- Job: the door of a wire feeder on a welding robot. The welder opens it to thread wire and change rolls.
- Datum: the door's lower front corner; y to the rear, z up.
- Opening: 245 mm long. The side rises to the eaves at z = 211, then the roof slopes 42 mm inward and 33 mm up to a ridge.
- Hinges: two at the ridge, at y = 77 and 194. Each has two M3 screws, 18 mm apart, 15 mm down the slope.
- Latch: a bought slide latch that snaps into an 18 × 40 mm hole in 1.5 mm sheet, centred at (122, 52).
- Swings up 120°, held by hand.
- Spatter and dust outside; the arm shakes it all day.
- 600 a year.

With the hinges at the ridge, one sheet can cover both the side and the slope, and the whole side of the feeder opens at once. It is 1.5 mm DC01, the thickness that the latch snaps into, cut by laser.

A single bend of 52° joins the side to the slope. It runs the full 245 mm and stiffens the door along its length, so the other edges can stay plain. The slope stops 3 mm short of the ridge. The door doesn't need this gap to swing up: the hinge pins stand 4 mm above the ridge, so the sheet's top edge turns outward, away from the roof. Left bare, the gap is an open slot nearly 3 mm wide along the ridge, and dust and spatter can fall through it on the wire drive. So the roof's designer is asked for a rubber strip, 241 mm long to fit between the feeder's end panels, 15 mm wide and 1 mm thick, with 7 mm of its width glued under the roof's edge and the rest lapping under the slope. The closing door bends the free 8 mm down, for which the gap leaves room, and they press against the slope from below. The strip clears the hinge nuts of both roof and door.

The hinge screws go into four M3 clinch nuts on the inside, because the sheet is too thin to tap. The latch needs only its rectangular hole, with 1 mm corners. The lid is coated after bending.

The part in build123d (millimetres):

```python
"""Feeder lid, drawn where it sits on the robot: the brief's datum lies at (119, 135, 126), and y and z point the same ways."""

import math
from collections import namedtuple
from build123d import *

X, Y, Z = Vector(1, 0, 0), Vector(0, 1, 0), Vector(0, 0, 1)
DRAFT = math.tan(math.radians(1.5))  # castings and mouldings
LEAD_IN = 0.5
REAM_ROOM = 0.6  # the drill goes so much deeper than the reamer
CLINCH = {3: (4.2, 6.3, 1.5), 4: (5.4, 7.9, 2), 5: (6.4, 8.7, 2)}  # self-clinching nuts: hole, body, height


def facing(point, way):
    """The plane through a point that looks the given way."""
    way = Vector(way).normalized()
    return Plane(point, x_dir=Y if abs(way.X) > 0.9 else X - way * way.X, z_dir=way)


def side(x):
    """The side view at x: (y, z)."""
    return Plane.YZ.offset(x)


def polar(r, angle):
    return r * math.cos(math.radians(angle)), r * math.sin(math.radians(angle))


def moved(points, by):
    return [Vector(p) + Vector(by) for p in points]


def wrapped(wheels, inset=0.0):
    """The outline of a cord laid anticlockwise round circles (u, v, r); it passes inside those with a negative r."""
    wheels = [(Vector(u, v), r - inset) for u, v, r in wheels]
    if len(wheels) == 1:
        return Wire.make_circle(wheels[0][1], Plane(wheels[0][0]))
    normals = []
    for (a, ra), (b, rb) in zip(wheels, wheels[1:] + wheels[:1]):
        normals.append(math.degrees(math.atan2((b - a).Y, (b - a).X) - math.acos((ra - rb) / (b - a).length)))
    edges = []
    for k, (c, r) in enumerate(wheels):
        sweep = (normals[k] - normals[k - 1]) % 360 - (360 if r < 0 else 0)
        arc = [c + Vector(polar(r, normals[k - 1] + sweep * f)) for f in (0, 0.5, 1)]
        c2, r2 = wheels[(k + 1) % len(wheels)]
        edges += [Edge.make_three_point_arc(*arc), Edge.make_line(arc[2], c2 + Vector(polar(r2, normals[k])))]
    return Wire(edges)


def corners(*points):
    """The circles that round the corners (u, v, r) of an anticlockwise polygon."""
    wheels = []
    for k, (u, v, r) in enumerate(points):
        p = Vector(u, v)
        a, b = ((Vector(q[:2]) - p).normalized() for q in (points[k - 1], points[(k + 1) % len(points)]))
        c = p + (a + b).normalized() * (r / math.sin(math.radians(a.get_angle(b)) / 2))
        wheels.append((c.X, c.Y, r if b.cross(a).Z > 0 else -r))
    return wheels


def oblong(u0, u1, v0, v1, r):
    return corners((u0, v0, r), (u1, v0, r), (u1, v1, r), (u0, v1, r))


def prism(wheels, plane, *heights, inset=0.0, draft=DRAFT):
    """An outline drawn from the plane to one height or two, leaning in by the draft on either side of the plane."""
    heights = sorted({*heights, 0} if len(heights) == 1 or draft and heights[0] * heights[1] < 0 else heights)
    if not draft:
        return Solid.extrude(Face(plane.offset(heights[0]) * wrapped(wheels, inset)), plane.z_dir * (heights[1] - heights[0]))
    return Solid.make_loft([plane.offset(h) * wrapped(wheels, inset + abs(h) * draft) for h in heights], ruled=True)


def plate(wheels, plane, *heights, inset=0.0):
    return prism(wheels, plane, *heights, inset=inset, draft=0)


def section_of(profile):
    """A face from points (u, v), or (u, v, radius) where the corner is rounded."""
    with BuildSketch() as sketch:
        Polygon(*[p[:2] for p in profile], align=None)
        for u, v, r in (p for p in profile if len(p) == 3):
            fillet(sketch.vertices().sort_by_distance((u, v, 0))[0], r)
    return sketch.sketch.face()


def turned(profile, plane=Plane.XY):
    """A profile (radius, height) revolved about the plane's normal."""
    return plane.location * Solid.revolve(Plane.XZ * section_of(profile), 360, Axis.Z)


def block(x0, x1, y0, y1, z0, z1):
    return Solid.make_box(x1 - x0, y1 - y0, z1 - z0, Plane((x0, y0, z0)))


def cut(*solids):
    add(list(solids), mode=Mode.SUBTRACT)


Flat = namedtuple("Flat", "name plane wheels height opening", defaults=(0,))  # a faced seat, round an opening
Pocket = namedtuple("Pocket", "name plane wheels height")
Bore = namedtuple("Bore", "name plane d height core fit island", defaults=(0, False, 0))  # core: as cast; fit: H7, with a lead-in
Holes = namedtuple("Holes", "name points way d depth kind pitch counterbore sunk point", defaults=("drill", 0, 0, 0, 0))  # point: the angle of a conical floor


def drilled(name, points, way, d, depth, kind="drill", point=0):
    return Holes(name, moved(points, (0, 0, 0)), Vector(way).normalized(), d, depth, kind, point=point)


def clinched(name, points, way, size, t):
    """Holes for self-clinching nuts, from the side of the sheet that the screws come from."""
    return drilled(name, points, way, CLINCH[size][0], t)


def core_hole(holes):
    """Diameter and depth of the drill under a thread."""
    return round((holes.d - holes.pitch) * 10 + 0.01) / 10, holes.depth + 2 * holes.pitch


def tools_of(feature):
    """What a feature takes away."""
    f = feature
    if isinstance(f, (Flat, Pocket)):
        return [plate(f.wheels, f.plane, f.height)]
    if isinstance(f, Bore):
        r, inner = f.d / 2, f.island / 2
        mouth = [(r, f.height - LEAD_IN), (r + LEAD_IN, f.height)] if f.fit else [(r, f.height)]
        return [turned([(inner, 0), (r, 0), *mouth, (inner, f.height)], f.plane)]
    profile = [(f.d / 2, 0), (f.d / 2, -f.depth), (0, -f.depth), (0, 0)]
    if f.kind in ("tap", "ream"):
        d, depth = core_hole(f) if f.pitch else (f.d - 0.25, f.depth + REAM_ROOM)
        profile[2:3] = [(d / 2, -f.depth), (d / 2, -depth), (0, -depth)]
    if f.point:
        profile[2] = (0, -f.depth - f.d / 2 / math.tan(math.radians(f.point / 2)))
    if f.sunk:
        profile[:1] = [(f.counterbore / 2, 0), (f.counterbore / 2, -f.sunk), (f.d / 2, -f.sunk)]
    hole = turned(profile)
    return [facing(p, f.way).location * hole for p in f.points]


def machine(features):
    """Cuts the faces and bores one by one, then all holes."""
    for feature in features:
        if not isinstance(feature, Holes):
            cut(*tools_of(feature))
    holes = [tool for feature in features if isinstance(feature, Holes) for tool in tools_of(feature)]
    if holes:
        cut(*holes)


def leg(a, b, out, up, t, r, *bends):
    """Sheet of thickness t that runs on from the edge a-b of a panel's lower face: (angle toward up, flat length) for each bend."""
    a, b, heading, up = Vector(a), Vector(b), Vector(out).normalized(), Vector(up).normalized()
    hinge, p, lower, upper = Axis((0, 0, 0), heading.cross(up)), a, [], []
    for angle, length in bends:
        reach = r + t if angle > 0 else -r
        centre, ups = p + up * reach, [up.rotate(hinge, angle * f) for f in (0, 0.5, 1)]
        heading, up = heading.rotate(hinge, angle), ups[2]
        for edges, radius in ((lower, reach), (upper, reach - t)):
            arc = [centre - u * radius for u in ups]
            edges += [Edge.make_three_point_arc(*arc), Edge.make_line(arc[2], arc[2] + heading * length)]
        p = centre - up * reach + heading * length
    ends = [Edge.make_line(lower[0] @ 0, upper[0] @ 0), Edge.make_line(lower[-1] @ 1, upper[-1] @ 1)]
    return Solid.extrude(Face(Wire(lower + upper + ends)), b - a)


FEEDER_X, FEEDER_Y, FEEDER_Z = (-69, 119), (135, 380), (126, 370)
ROOF_X = (-27, 77)
EAVES = 337
SHEET_T = 1.5
SHEET_R = 1.5
SHEET_BEND = SHEET_T + SHEET_R
ROOF_SLOPE = math.degrees(math.atan2(FEEDER_Z[1] - EAVES, ROOF_X[0] - FEEDER_X[0]))
HINGE_YS = (212, 329)
LID_SLOPE = Plane((ROOF_X[1], 0, FEEDER_Z[1]), x_dir=Vector(1, 0, 0).rotate(Axis.Y, ROOF_SLOPE), z_dir=Z.rotate(Axis.Y, ROOF_SLOPE))
LATCH = Vector(FEEDER_X[1], 257, 178)


def hinge_bolts(plane, u):
    return [plane.from_local_coords((u, y + v)) for y in HINGE_YS for v in (-9, 9)]


LID_NUTS = [clinched("hinge screws", hinge_bolts(LID_SLOPE, 15), LID_SLOPE.z_dir, 3, SHEET_T)]


def setback(angle):
    return SHEET_BEND * math.tan(math.radians(angle) / 2)


SLOPE_L = math.hypot(FEEDER_Z[1] - EAVES, ROOF_X[0] - FEEDER_X[0])

(y0, y1), x, z = FEEDER_Y, FEEDER_X[1], EAVES - setback(90 - ROOF_SLOPE)
with BuildPart() as lid:
    add(block(x - SHEET_T, x, y0, y1, FEEDER_Z[0], z))
    add(leg((x, y0, z), (x, y1, z), Z, -X, SHEET_T, SHEET_R, (90 - ROOF_SLOPE, SLOPE_L - setback(90 - ROOF_SLOPE) - 3)))  # a rubber strip under the roof's edge closes the last 3
    cut(plate(oblong(LATCH.Y - 9, LATCH.Y + 9, LATCH.Z - 20, LATCH.Z + 20, 1), side(x), -SHEET_T))
    machine(LID_NUTS)

result = lid.part
```
